- This bulkhead joins a drone's nose, landing gear and centre fuselage.
- Datum: fuselage centreline, heights z above ground.
- Hull inside: about 175 wide, from z = 131 to 307.
- Two 8 mm longerons at ±35, z = 210.
- Two trays, 3 thick, with mid-planes at z = 158.5 and 204.5. Each has two tabs 16 wide at ±14.
- Two landing-gear gussets, 6 thick, at ±35, with tabs 30 high centred at z = 165. They bring 1.3 kN at touchdown.
- Two shelves, 6 thick, with tabs 12 wide at ±74, z = 221.
- A circuit board 84 wide must pass through for service, its spacers' feet at z = 221. Power leads run on both sides of it.
- Four more power leads, 4 mm thick, pass below the board on the right, about 62 from the centreline, at z = 188 and 196.
- Yearly need: 40.

Almost everything arrives here as a tab, a tube or a lead, so a flat plate with cut openings does the whole job. I laser-cut it from 6 mm birch plywood, and the slots then locate the chassis without a complex jig.

The landing load comes first. Each gusset tab has two glued faces of 30 × 6 mm, so 1,300 / 2 / 360 = 1.8 MPa in shear.

The board's window is 88 mm wide and starts at z = 220. A second cut widens it to 136 mm for the leads. About 6 mm of wood remains between the window and each longeron hole.

Tray slots are 4.5 mm high for 3 mm tabs, because a narrower slot is hard to cut cleanly in 6 mm wood. The tabs bear on the slot floor, so the height stays true. Longeron holes are 8.2 mm, which leaves room for glue. The outer edge has 0.15 mm for glue all round.

The part in OpenSCAD (millimetres):

```openscad
// Main frame, drawn flat: x runs across the fuselage, y is the height above ground (the brief's z), and the thickness is centred on z = 0.

$fn = 96;

HULL_WALL = 1.8;
// room for glue: across a hole, and between a shell and what it covers
BOND = 0.2;
GLUE_LINE = 0.15;
PLY = 3;
THICK_PLY = 6;
LENGTH = 1260;
THRUST_Z = 218;
HULL = [  // x, half width, bottom, top
    [0, 0, 203, 203], [10, 25, 178, 231], [40, 48, 161, 260], [90, 67, 151, 284], [160, 81, 142, 301],
    [250, 90, 133, 310], [360, 92, 125, 312], [490, 88, 122, 307], [630, 79, 127, 298], [780, 64, 145, 286],
    [930, 48, 166, 270], [1090, 35, 184, 254], [LENGTH, 25, THRUST_Z - 25, THRUST_Z + 25]];
MAIN_FRAME_X = 330;
LAP = 16;  // nose and tail cone reach so far into the centre shell
LONGERON_Y = 35;
LONGERON_Z = 210;
LONGERON_D = 8;
TRAY_TOP = 160;
TAB = 16;
TAB_Y = 14;
PLATE_Z = LONGERON_Z - (LONGERON_D + PLY) / 2;
SHELF_TOP = 224;
SHELF_TAB = 12;
SHELF_TAB_Y = [66, 74];
BOW_FLAT = 76;
GUSSET_Y = (BOW_FLAT - THICK_PLY) / 2;
GUSSET_TAB = [165, 30];
BOARD = [130, 84];
CURVE_STEPS = 12;  // facets between two points of an outline
eps = 0.01;

// Slope at the end point a of a spline: that of the cubic through it and the next three points.
function end_slope(t, p, a, way, j = 1) =
    let (b = a + way * j, c = a + way * (j % 3 + 1), d = a + way * ((j + 1) % 3 + 1))
    (p[b] - p[a]) / (t[b] - t[a]) * (t[a] - t[c]) / (t[b] - t[c]) * (t[a] - t[d]) / (t[b] - t[d])
    + (j < 3 ? end_slope(t, p, a, way, j + 1) : 0 * p[a]);

// Slopes at all points of a smooth cubic spline; g starts as the first slope.
function slopes(t, p, g, last, e = 0, i = 1) =
    i == len(t) - 1 ? [g - e * last, last] :
    let (
        before = t[i] - t[i - 1],
        after = t[i + 1] - t[i],
        pivot = 2 * (before + after) - after * e,
        pull = 3 * (after / before * (p[i] - p[i - 1]) + before / after * (p[i + 1] - p[i])),
        rest = slopes(t, p, (pull - after * g) / pivot, last, before / pivot, i + 1)
    )
    concat([g - e * rest[0]], rest);

// Point at parameter v, between the spline's points i and i + 1.
function spline_point(t, p, m, i, v) =
    let (h = t[i + 1] - t[i], u = (v - t[i]) / h, w = 1 - u)
    p[i] * (1 + 2 * u) * w * w + p[i + 1] * (1 + 2 * w) * u * u
    + h * (m[i] * u * w * w - m[i + 1] * u * u * w);

HULL_T = [for (row = HULL) sqrt(row[0])];
HULL_SIZES = [for (row = HULL) [row[1], row[2], row[3]]];
HULL_SLOPES = slopes(HULL_T, HULL_SIZES,
    end_slope(HULL_T, HULL_SIZES, 0, 1), end_slope(HULL_T, HULL_SIZES, len(HULL) - 1, -1));

// Half width, bottom and top of the hull at x.
function hull_size(x) =
    let (i = max([for (k = [0 : len(HULL) - 2]) if (HULL[k][0] <= x) k]))
    spline_point(HULL_T, HULL_SIZES, HULL_SLOPES, i, sqrt(x));

function oval_point(half, bottom, top, fullness, angle) =
    let (
        c = cos(angle),
        s = sin(angle),
        r = pow(pow(abs(c), fullness) + pow(abs(s), fullness), -1 / fullness)
    )
    [half * r * c, (top + bottom) / 2 + (top - bottom) / 2 * r * s];

// On the hull, or inset inside it; the angle runs from the right side over the top. Nose and tail are round, the shoulders between them full.
function hull_point(x, angle, inset = 0) =
    let (
        size = hull_size(x),
        next_size = hull_size(x + 0.1),
        way = [-1, 1, -1],
        v = [for (k = [0 : 2]) size[k] + way[k] * inset * norm([1, (next_size[k] - size[k]) / 0.1])],
        full = pow(sin(90 * max(0, min(1, x / 160, (LENGTH - 30 - x) / 450))), 2)
    )
    oval_point(v[0], v[1], v[2], 2 + full * (angle % 360 < 180 ? 0.6 : 0.3), angle);

// Closed smooth curve through the points.
function ring_through(points) =
    let (
        n = len(points),
        t = [for (k = [0 : n]) k],
        p = concat(points, [points[0]]),
        start = end_slope(t, p, 0, 1),
        m = slopes(t, p, start, start)
    )
    [for (i = [0 : n - 1], k = [0 : CURVE_STEPS - 1]) spline_point(t, p, m, i, i + k / CURVE_STEPS)];

AROUND = [for (k = [0 : 31]) 270 + 11.25 * k];
FRONT_JOINT = MAIN_FRAME_X + LAP / 2;
JOINT_BORE = BOND + GLUE_LINE + HULL_WALL;

module frame_outline(x, thickness, gap = GLUE_LINE) {
    faces = [for (side = [-1, 1])
        [for (angle = AROUND) hull_point(x + side * thickness / 2, angle, HULL_WALL + gap)]];
    middle = (faces[0][0] + faces[0][16]) / 2;
    points = [for (k = [0 : len(AROUND) - 1])
        let (a = faces[0][k], b = faces[1][k])
        norm([a[0], a[1] - middle[1]]) <= norm([b[0], b[1] - middle[1]]) ? a : b];
    polygon(ring_through(points));
}

// Rounded openings [x, y, length, width] in a flat piece.
module windows(spots) {
    for (spot = spots) {
        r = min(min(spot[2], spot[3]) / 2 - 0.5, 8);
        translate([spot[0], spot[1]])
            offset(r = r)
                square([spot[2] - 2 * r, spot[3] - 2 * r], center = true);
    }
}

module slots(spots, length, width) {
    for (spot = spots)
        translate(spot)
            square([length, width], center = true);
}

module holes(spots, d) {
    for (spot = spots)
        translate(spot)
            circle(d = d);
}

// A tab bears on its slot's floor; in a thick frame the slot is higher, for the laser's sake.
module tab_slots(thickness, heights) {
    high = max(PLY + BOND, 0.75 * thickness);
    slots([for (y = [-TAB_Y, TAB_Y], z = heights) [y, z + (high - PLY - BOND) / 2]], TAB + BOND, high);
}

LONGERON_HOLES = [for (y = [-LONGERON_Y, LONGERON_Y]) [y, LONGERON_Z]];
SHELF_Z = SHELF_TOP - THICK_PLY / 2;

module shelf_slots(y) {
    slots([for (side = [1, -1]) [side * y, SHELF_Z]], SHELF_TAB + BOND, THICK_PLY + BOND);
}

module main_frame() {
    linear_extrude(height = THICK_PLY, center = true)
        difference() {
            frame_outline(FRONT_JOINT, LAP, JOINT_BORE + GLUE_LINE);
            holes(LONGERON_HOLES, LONGERON_D + BOND);
            tab_slots(THICK_PLY, [TRAY_TOP - PLY / 2, PLATE_Z]);
            slots([for (side = [1, -1]) [side * GUSSET_Y, GUSSET_TAB[0]]], THICK_PLY + BOND, GUSSET_TAB[1] + BOND);
            shelf_slots(SHELF_TAB_Y[1]);
            windows([[0, 239, BOARD[1] + 4, 38], [0, 243, 136, 28]]);  // the board passes here, and its leads lie at the sides
            windows([[0, 292, 56, 12], [62, 192, 24, 26], [-62, 192, 24, 26]]);
        }
}

main_frame();
```
